Closes the underside of a palm-sized car's steering servo. Heights from the seam, up into the case; x from mid-length toward the lead.
- Case rim 35.25 × 15.25, wall 1.4, corners filled by screw posts of radius 1.6 round each screw, the same at both ends.
- The servo stands on the chassis floor, 1.6 below the seam.
- Motor at x −10: rim of its cap at 0.9, can 10 in x by 12 in y, its length varies a little; tail boss 4.6 across down to 0; tags at y ±4 down to −0.6. Ribs in the case grip its flats, but it must not slide down.
- Soft lead sleeve at the +x end: its inner flange is 6.4 wide and reaches 0.4 below the seam.
- Four screws 1.4 at ±15.9, ±5.9, heads 2.5 × 0.7, nothing proud of the floor.
- Must not close the wrong way round. Dust and splashes.
- 100,000 a year.

A moulded plate in glass-filled nylon, 1.6 mm thick at the rim with a 1 mm floor, is enough, since the screws clamp it at four corners. Recesses 0.7 deep bring the heads flush and leave 0.9 mm under them.

A lip 0.8 high enters the case and makes dust turn a corner. It is broken at the sleeve's flange and lowered under the motor.

Motor length varies, so a solid pad would either rattle or hold the case open. Two pointed spikes back the cap's rim instead, and their 0.25 mm tips crush if the can is long. If it is short, they stand clear by as much, and only the case's ribs on its flats keep it from rattling. So as drawn a short can may slide down by that gap, which it must not: the spikes must grow by the most that a can may fall short, to reach the shortest and crush under the rest. Pockets 0.4 deep clear the tags and their solder.

The outline is symmetrical, so a peg at x 12, y −4.3 rises 3.1 above the seam. Turned end for end it meets the motor at 0.9, and the cover stands 2.2 mm open: nobody can miss that.

The part in build123d (millimetres):

```python
"""Bottom cover. Here z counts up from its underside, 1.6 below the seam."""

import math
from build123d import *

CASE_L, CASE_W, CORNER_R = 35, 15, 0.9
LOWER_SEAM, UPPER_SEAM, SEAM_BREAK = 1.6, 16, 0.1
DRAFT, STEEP_DRAFT, EDGE_R = 0.5, 5, 0.15
SCREW_INSET, RECESS_R, RECESS_H = 1.6, 1.4, 0.7
CASE_WALL = 1.4
FLOOR = 1
POST_R = 1.6
ROOT_R = 0.3
LIP_T = 0.6
LIP_H = 0.8
KEY_X, KEY_Y, KEY_D, KEY_TOP = 12, -4.3, 1.4, 4.7
SLIP = 0.15
CLEAR = 0.2
OUTPUT_X = 6
OUTPUT_CENTRES = 8.8
PIN_CENTRES = 7.2
DECK_Z = 15.5
DECK_T = 1
SCREW_CLEAR_D = 1.6
MOTOR_D = 12
MOTOR_L = 12
MOTOR_TAG_Y = 4
TAG_POCKET_W, TAG_POCKET_DEPTH, SPIKE_PITCH, SPIKE_D, SPIKE_TIP_D = 2.6, 0.4, 7.8, 1, 0.25
SLEEVE_W = 5.6
SLEEVE_FLANGE = 0.4
SLOPE = math.tan(math.radians(DRAFT))
FIT = SLIP / 2  # on each side
LOWER_GROWTH = (UPPER_SEAM - LOWER_SEAM) * SLOPE  # the draft widens the case toward its lower seam
SCREW_X, SCREW_Y = CASE_L / 2 - SCREW_INSET, CASE_W / 2 - SCREW_INSET
UNDER_DECK = DECK_Z - DECK_T
MIDDLE_X = OUTPUT_X - OUTPUT_CENTRES
MOTOR_X = MIDDLE_X - PIN_CENTRES
UP = (Align.CENTER, Align.CENTER, Align.MIN)


def level(z):
    return Plane.XY.offset(z)


def screw_places():
    return GridLocations(2 * SCREW_X, 2 * SCREW_Y, 2, 2)


def boss(d, height, align=UP, mode=Mode.ADD):
    """A round boss or cored hole with draft, d across at its free end."""
    root, end = d / 2 + 2 * SLOPE * height, d / 2
    Cone(*((root, end) if align == UP else (end, root)), height, align=align, mode=mode)


def outline(grow=0.0):
    """The case seen from above."""
    with BuildSketch() as plan:
        RectangleRounded(CASE_L + 2 * grow, CASE_W + 2 * grow, CORNER_R + grow)
    return plan.sketch


def corner_patches(radius):
    """Four patches that reach from outside the case to that radius round each screw."""
    with BuildSketch() as plan:
        with GridLocations(2 * (SCREW_X + radius), 2 * (SCREW_Y + radius), 2, 2):
            RectangleRounded(4 * radius, 4 * radius, radius)
    return plan.sketch


def room(wall, inset=0.0):
    """The inside of a wall and of its four screw posts, seen from above."""
    x, y = CASE_L / 2 - wall - inset, CASE_W / 2 - wall - inset
    with BuildSketch() as plan:
        Rectangle(2 * x, 2 * y)
        add(corner_patches(POST_R + inset), mode=Mode.SUBTRACT)
        fillet([v for v in plan.vertices() if math.isclose(abs(v.X), x) or math.isclose(abs(v.Y), y)], EDGE_R)
    return plan.sketch


def drafted_room(wall, inset, bottom, top, draft=DRAFT):
    """The two sections of a room that narrows upward."""
    narrowing = (top - bottom) * math.tan(math.radians(draft))
    return [level(bottom) * room(wall, inset), level(top) * room(wall, inset + narrowing)]


wall, motor_z = CASE_WALL - LOWER_GROWTH, UNDER_DECK - MOTOR_L
with BuildPart() as lid:
    extrude(level(LOWER_SEAM) * outline(LOWER_GROWTH), -LOWER_SEAM, taper=STEEP_DRAFT)
    chamfer(lid.edges().group_by(Axis.Z)[-1], SEAM_BREAK)
    fillet(lid.edges().group_by(Axis.Z)[0], EDGE_R)

    # Lip that enters the middle case, lowered under the motor and broken for the flange of the sleeve
    loft(drafted_room(wall, FIT, LOWER_SEAM, LOWER_SEAM + LIP_H, STEEP_DRAFT), ruled=True)
    extrude(level(FLOOR) * room(wall, FIT + LIP_T), LOWER_SEAM + LIP_H - FLOOR, mode=Mode.SUBTRACT)
    with Locations((MOTOR_X, 0, motor_z - 2 * CLEAR)):
        Box(MOTOR_D / 2, CASE_W, LIP_H, align=UP, mode=Mode.SUBTRACT)
    with Locations((CASE_L / 2 - wall, 0, FLOOR)):
        Box(2 * LIP_T, SLEEVE_W + 2 * SLEEVE_FLANGE + CLEAR, 2 * LIP_H, align=(Align.MAX, Align.CENTER, Align.MIN), mode=Mode.SUBTRACT)

    # Two spikes back the rim of the motor's cap, and crush if the motor is long; pockets clear its tags and their solder
    with Locations((MOTOR_X, 0, FLOOR)):
        with GridLocations(SPIKE_PITCH, 0, 2, 1):
            Cone(SPIKE_D / 2, SPIKE_TIP_D / 2, motor_z - FLOOR, align=UP)
    with BuildSketch(level(FLOOR)):
        with Locations((MOTOR_X, 0)):
            with GridLocations(0, 2 * MOTOR_TAG_Y, 1, 2):
                RectangleRounded(TAG_POCKET_W, TAG_POCKET_W, 2 * ROOT_R)
    extrude(amount=-TAG_POCKET_DEPTH, taper=STEEP_DRAFT, mode=Mode.SUBTRACT)

    # Key peg: turned end for end, the cover stands 2.2 mm open on it
    with Locations((KEY_X, KEY_Y, FLOOR)):
        boss(KEY_D, KEY_TOP - FLOOR)
    chamfer(lid.edges().group_by(Axis.Z)[-1], CLEAR)

    # Corner recesses for the screw heads
    extrude(corner_patches(RECESS_R), RECESS_H, mode=Mode.SUBTRACT)
    with screw_places():
        Cylinder(SCREW_CLEAR_D / 2, LOWER_SEAM, align=UP, mode=Mode.SUBTRACT)

result = lid.part
```
